A hydraulic cylinder that balances a robot arm needs its rod-side end closed and joined to two gas accumulators.

- Datum: the barrel's end face on the cylinder's axis, z outward.
- Barrel: 60 mm bore, 124 mm flange, four M12 at 52 × 78 mm. An O-ring of 68 × 3 mm seals the face.
- Rod: 30 mm, sliding 224 mm. It needs a guide bush 30 × 40 × 12, a seal 30 × 38 × 8 and a wiper 30 × 40 × 5.
- Two accumulators, 134 mm across with M27 × 2 studs, lie beside the barrel and point back along it.
- Also needed: a pressure gauge and two couplings to fill and bleed, all M12 × 1.5, and two M8 for a guard over one accumulator.
- Pressure: up to 170 bar.
- Quantity: 1,500 a year.

Pipes between cylinder and accumulators would add joints that can leak, so gland and manifold are one block of C45, 330 × 100 × 60 mm, milled and drilled from flat bar.

The accumulators stand 132 mm either side of the axis, which leaves 3 mm between them and the barrel's flange. A 13.5 mm bore from each end, 19 mm above the barrel's face, links them to the space round the rod. Plugs close the outer ends. The couplings and the gauge reach the same bores through 5 mm holes.

From the barrel's side, the rod's bore steps from 40 to 38 mm. The bush stands on that shoulder and closes the seal's groove, so the seal goes in without being folded. The wiper sits at the far face.

The shoulder is 1 mm wide. A lead-in of 0.8 mm, as at the other seats, would leave 0.2 mm of it, and a bush with a chamfered edge could slip past that and pinch the seal. The 38 mm bore's lead-in is therefore 0.2 mm, which still takes the sharp edge out of the way of the seal. The bush is bought, and must be ordered with the edge that meets the shoulder broken by 0.3 mm at most, so that 0.5 mm bears.

With pressure out to the O-ring groove's 75 mm, 17 N/mm² × 3,711 mm² = 63 kN, or 16 kN for each M12.

The part in FreeCAD (millimetres):

```python
"""Cylinder head. Gland and manifold in one: the oil goes from the rod's side of the piston to both accumulators."""

import FreeCAD as App
import Part
from FreeCAD import Vector

FRONT = Vector(1, 0, 0)
BACK = Vector(-1, 0, 0)
LEFT = Vector(0, 1, 0)
UP = Vector(0, 0, 1)
DOWN = Vector(0, 0, -1)
PITCH = {3: 0.5, 4: 0.7, 5: 0.8, 6: 1, 8: 1.25, 10: 1.5, 12: 1.75, 16: 2, 20: 2.5, 24: 3}  # ISO 261 coarse
FINE = {10: 1, 12: 1.5, 16: 1.5, 20: 1.5, 27: 2}  # ISO 261 fine, for ports (ISO 9974), plugs and gauges
LEAD_IN = 0.8  # chamfer at seats and shaft ends
EDGE_BREAK = 0.5  # on cut edges that a hand meets


def corners(width, height, z=0):
    return [Vector(i * width / 2, j * height / 2, z) for i, j in ((1, 1), (-1, 1), (-1, -1), (1, -1))]


OIL_PLUG = (16, 10)  # DIN 906
BARREL_GROOVE = (75, 67, 2.4)
BARREL_SPOTS = corners(52, 78)
HEAD_T, HEAD_W, HEAD_L, VESSEL_PITCH = 60, 100, 330, 132
HEAD_SEAT = [(40, 41, LEAD_IN), (38, 49.5, 0.2), (30.3, HEAD_T + 1, 0)]  # the bush stands on a shoulder, which a small lead-in leaves 0.8 wide, and closes the groove of the rod seal
WIPER_SEAT = [(40, 5, LEAD_IN)]
VESSEL_TAPS = [Vector(-VESSEL_PITCH, 0, 0), Vector(VESSEL_PITCH, 0, 0)]
OIL_PORTS = [(Vector(way.x * HEAD_L / 2, 0, 19), way) for way in (FRONT, BACK)]
FILL_PORTS = [spot + UP * HEAD_T for spot in VESSEL_TAPS]  # on the robot x points up: the port at -x fills and drains, the one at +x bleeds
PRESSURE_PORT = Vector(80, HEAD_W / 2, 19)
STRAP_TAPS = [Vector(HEAD_L / 2, y, HEAD_T - 20) for y in (-28, 28)]


def turned(profile, spot=Vector(0, 0, 0), way=UP):
    """A profile of (radius, height) revolved about the axis through a point that looks the given way."""
    points = [Vector(r, 0, h) for r, h in profile]
    solid = Part.Face(Part.makePolygon(points + points[:1])).revolve(Vector(0, 0, 0), UP, 360)
    solid.Placement = App.Placement(spot, App.Rotation(UP, way))
    return solid


def sleeve(d, bore, start, end):
    return turned([(bore / 2, start), (d / 2, start), (d / 2, end), (bore / 2, end)])


def drilled(spots, way, d, depth, pitch=0):
    """The metal that equal holes take away. pitch: of the thread, if they are tapped."""
    steps = [(d, depth)]
    if pitch:
        steps.append((round(d - pitch, 1), depth + 2 * pitch))
    profile, top = [(0, 1)], 1
    for diameter, bottom in steps:
        profile += [(diameter / 2, top), (diameter / 2, -bottom)]
        top = -bottom
    profile.append((0, top - 0.3 * steps[-1][0]))
    return [turned(profile, spot, way) for spot in spots]


def ports(spots, way, d, depth):
    return drilled(spots, way, d, depth, FINE[d])


def bored(steps, spot, way):
    """The metal that a stepped bore takes away: (diameter, depth, lead-in) from the mouth inward."""
    profile, top = [(0, 0)], 0
    for d, depth, lead in steps:
        if lead:
            profile.append((d / 2 + lead, top))
        profile += [(d / 2, top - lead), (d / 2, -depth)]
        top = -depth
    return turned([*profile, (0, top)], spot, way)


head = Part.makeBox(HEAD_L, HEAD_W, HEAD_T, Vector(-HEAD_L / 2, -HEAD_W / 2, 0))
head = head.makeChamfer(EDGE_BREAK, head.Edges)

cutters = [bored(HEAD_SEAT, Vector(0, 0, 0), DOWN), sleeve(*BARREL_GROOVE[:2], 0, BARREL_GROOVE[2])]
cutters.append(bored(WIPER_SEAT, Vector(0, 0, HEAD_T), UP))
cutters += drilled(BARREL_SPOTS, DOWN, 13.5, HEAD_T + 1)
cutters += ports(VESSEL_TAPS, DOWN, 27, 20)
for spot, way in OIL_PORTS:
    cutters += ports([spot], way, OIL_PLUG[0], 13)
    cutters += drilled([spot - way * 16], way, 13.5, HEAD_L / 2 - 32)
cutters += ports(FILL_PORTS, UP, 12, 13)
cutters += ports([PRESSURE_PORT], LEFT, 12, 13)
cutters += drilled([spot - UP * 15 for spot in FILL_PORTS], UP, 5, 20)
cutters += drilled([PRESSURE_PORT - LEFT * 15], LEFT, 5, 32)
cutters += drilled(STRAP_TAPS, FRONT, 8, 15, PITCH[8])
for cutter in cutters:
    head = head.cut(cutter)

result = head.removeSplitter()
Part.show(result)
```
